Crew members who step into a simulator's cab from its rear porch need something to hold on each side, from the floor up to at least 1.9 m. Beside each hold stands an aluminium post whose inner face is 100 mm wide and ends 1,306 mm above the cab's floor; above that there is nothing to fix to. A person may pull with 0.5 kN at any height and in any direction. The hold must suit a closed hand. The cab is indoors, and one is built, with two holds.

A straight pole along the post is the simplest hold, and it continues upward past the post's end. It is 6063-T6 box section, 30 mm square, sawn to 2,046 mm. Welded flat on the post's face, it would leave no room for fingers there, and a hand would close round it only above the post. It therefore stands 50 mm off, welded to four cross-pieces of 50 mm square box section with a 3 mm wall. They are 100 mm long, as wide as the post's face, so that they pass the pull to the post's side walls. Only at the cross-pieces themselves, over 50 mm each, can't a hand close round the pole.

On a post that ends at 1,306 mm, the top 740 mm would stand free. A pull of 0.5 kN at the tip would bend the pole with 370 N m where the post ends. The stress is highest when the pull is toward a corner of the section. With a 4 mm wall the section modulus is then 2,300 mm³, so the stress would be 160 MPa. A 2 mm wall would reach 262 MPa, above the roughly 170 MPa at which 6063-T6 yields.

Next to a weld, though, it may yield at about 65 MPa, and that is just where the bending is greatest. A full pull more than 300 mm above the post's end could therefore bend the pole for good, and at the tip the stress would be 2.5 times what the welded metal may bear.

The posts' designer is therefore asked to make them 500 mm longer, so that they end 1,806 mm above the floor, and the pole is drawn for that. One cross-piece sits at the post's new end, one at the floor and two between them, 585 mm apart. Then only 240 mm stand free, and the same pull gives 120 N m and 52 MPa; a 2 mm wall would still reach 85 MPa. Between two cross-pieces the pull gives at most 73 N m. The pole must not be fitted to posts of the old length. Its strength still isn't proven until a pull test.

The model, in OpenSCAD, shows the pole with its cross-pieces, to suit the longer posts:

```openscad
// Grab pole.

$fn = 96;

// Aluminium box sections: [w, h, wall]
SECTION_R = 1;  // outer corners; the inner ones are sharp
RAILING = [30, 30, 4];
BAR_50 = [50, 50, 3];

DECK = 470;
SILL_H = 120;
FLOOR_T = 4;
SILL_TOP = DECK + SILL_H;
FLOOR = SILL_TOP + FLOOR_T;
GATE_H = 100;
GATE_TOP = 2400;  // the end of the posts, once they are made 500 longer
GRAB_POLE = 2640 - FLOOR;  // length
CROSS_PIECES = 4;  // from the floor to the post's end
CROSS_PITCH = (GATE_TOP - FLOOR - BAR_50[1]) / (CROSS_PIECES - 1);

module stock_section(stock) {
    w = stock[0];
    h = stock[1];
    wall = stock[2];
    difference() {
        offset(r = SECTION_R)
            square([w - 2 * SECTION_R, h - 2 * SECTION_R], center = true);
        square([w - 2 * wall, h - 2 * wall], center = true);
    }
}

union() {
    linear_extrude(height = GRAB_POLE)
        stock_section(RAILING);

    for (k = [0 : CROSS_PIECES - 1])  // each lies across the whole face of the post
        translate([(RAILING[0] + BAR_50[0]) / 2, 0, BAR_50[1] / 2 + k * CROSS_PITCH])
            rotate([90, 0, 0])
                linear_extrude(height = GATE_H, center = true)
                    stock_section(BAR_50);
}
```
